Please design the inner race of a bicycle's lower steering bearing. It turns with the fork; the cup above it stays in the frame.

Take the cup's seat on the head tube as zero and measure downward along the steering axis. Twenty 4 mm balls run on a 34 mm circle at 4.2 mm. The cup is 43 mm outside, its mouth is 38 mm wide, its rim ends at 8 mm, and its floor lies at 2.2 mm. The fork crown offers a 27 mm round collar for a press fit. A 0.6 mm sheet cover lies on the crown round this collar, and its top is the flat seat at 11 mm.

Hard front braking loads the bearing sideways with about 2.1 kN, on top of the wheel's load. It sits just above the front wheel, in spray and grit. Yearly need: 30,000.

Balls under 2.1 kN need a hard track, while the ring must survive pressing on. I choose 16MnCr5, cold-formed and case-hardened, then ground in the bore and the track. The visible outside is chromed.

The bore is 26.94 mm, a 0.06 mm press on the collar. The track has a radius of 2.02 mm round the 4 mm ball and is open outward and toward the cup, so it takes both the wheel's load and the sideways push. Its nose starts at 3.2 mm, 1 mm clear of the cup's floor.

Dirt decides the outer shape. A step 37.2 mm across stands inside the cup's 38 mm mouth, and a 42 mm flange covers the rim with a 0.5 mm gap. Grease in this bent path keeps out most of the spray without a rubbing seal. The flange's lower face seats at 11 mm.

The part in CadQuery (millimetres):

```python
"""Crown race."""

import cadquery as cq

COLLAR_D = 27
HEAD_BALL = 4
HEAD_PITCH_R = 17
HEAD_BALL_Z = 4.2
HEAD_CUP_R = 21.5
HEAD_CUP_H = 8
RACE_NOSE = 3.2
CROWN_RACE_H = 11
TRACK_PLAY, PRESS = 0.02, 0.06  # round a ball; interference of pressed races

hole = COLLAR_D - PRESS
height = CROWN_RACE_H
track = HEAD_BALL / 2 + TRACK_PLAY
neck_r = HEAD_PITCH_R + 1.6
flange_r = HEAD_CUP_R - 0.5
flange_z = HEAD_CUP_H + 0.5
rim = (height - HEAD_CUP_H) / 2

result = (
    cq.Workplane("XZ")
    .moveTo(hole / 2, RACE_NOSE)
    .lineTo(HEAD_PITCH_R - track, RACE_NOSE)
    .lineTo(HEAD_PITCH_R - track, HEAD_BALL_Z)
    .tangentArcPoint((track, track))  # ball track
    .lineTo(neck_r, HEAD_BALL_Z + track)
    .lineTo(neck_r, flange_z - 0.6)
    .tangentArcPoint((0.6, 0.6))
    .lineTo(flange_r, flange_z)
    .lineTo(flange_r, height - rim)
    .tangentArcPoint((-rim, rim))
    .lineTo(hole / 2, height)
    .close()
    .revolve(360, (0, 0, 0), (0, 1, 0))
)
```
